A vertical ram, 1,770 mm long, carries a cable tray beside one rear corner, along its full length. Measure sideways from the ram's centre and back from its rear face. An energy chain, 70 × 26 mm, lies in the tray with its middle at 148 sideways, between 45 and 71 back. Its end bracket is 75 wide and needs 14 mm beneath the chain for itself and its mount. Three brackets hold the tray by its inner side, at 93 sideways, reaching 78 back. A guide on the carriage sweeps past as far as 15 back. A cable and a hose leave through that inner side toward the ram, 768 and 818 mm from the tray's top end and 62 back. Their grommets need 16 mm holes in 3 mm sheet. Tray and contents stop at up to 22 m/s². Make 25 a year.

The tray is a plain U of 3.04 mm DC01, laser cut and bent twice. The grommets set the gauge, and it also suits welding to the three brackets.

The section is 114 mm wide and 48 mm deep outside. Inside it is 108 mm wide, so the chain's end bracket has at least 14 mm on either side. The floor lies 14 mm beneath the chain, as its end needs. The rims stand 40 mm behind the ram, 5 mm past the chain's upper face, so the walls shield the run lying in the tray. They still leave 25 mm to the moving guide.

At 1,780 mm the tray covers the ram in one piece, with no joint for the chain to catch on. The two 16 mm holes are cut in the inner wall. Edges are broken 0.3 mm to protect hands and cables.

The part in CadQuery (millimetres):

```python
"""Z tray. x runs down the ram from the tray's middle, y sideways from the ram's centre, and z forward from the ram's rail seats, so that its rear face is at z = -190.1."""

import cadquery as cq

GAUGE = 3.04
EDGE_BREAK = 0.3  # on cut edges within reach, where the piece is too large or too limp for the tumbler

Z_TRAY_V = (93, 207)
Z_TRAY_W = (-278, -230)
Z_TRAY_FROM = -8
Z_TRAY_L = 1780
Z_TRAY_AT = Z_TRAY_FROM + Z_TRAY_L / 2
BEND_RADIUS = 3

RAM_ENTRY = (810, 760)  # the tool cable and the air hose go in here
Z_TRAY_EXITS = [(u - Z_TRAY_AT, Z_TRAY_W[0] + 26) for u in RAM_ENTRY]
EXIT_D = 16

piece = (
    cq.Workplane("YZ")
    .polyline([
        (Z_TRAY_V[0], Z_TRAY_W[1]),
        (Z_TRAY_V[0], Z_TRAY_W[0]),
        (Z_TRAY_V[1], Z_TRAY_W[0]),
        (Z_TRAY_V[1], Z_TRAY_W[1]),
        (Z_TRAY_V[1] - GAUGE, Z_TRAY_W[1]),
        (Z_TRAY_V[1] - GAUGE, Z_TRAY_W[0] + GAUGE),
        (Z_TRAY_V[0] + GAUGE, Z_TRAY_W[0] + GAUGE),
        (Z_TRAY_V[0] + GAUGE, Z_TRAY_W[1]),
    ])
    .close()
    .extrude(Z_TRAY_L / 2, both=True)
)

# inside, then outside of the bends
piece = (
    piece.edges("|X")
    .filter(lambda e: abs(e.Center().z - Z_TRAY_W[0] - GAUGE) < 0.01)
    .fillet(BEND_RADIUS)
)
piece = piece.edges("|X and <Z").fillet(BEND_RADIUS + GAUGE)

# rims and ends, but not the short edges across the sheet
piece = (
    piece.faces("<X or >X or >Z")
    .edges()
    .filter(lambda e: abs(e.Length() - GAUGE) > 0.01)
    .chamfer(EDGE_BREAK)
)

exits = (
    cq.Workplane("XZ", origin=(0, Z_TRAY_V[0], 0))
    .pushPoints(Z_TRAY_EXITS)
    .circle(EXIT_D / 2)
    .extrude(-GAUGE)
)

result = piece.cut(exits)
```
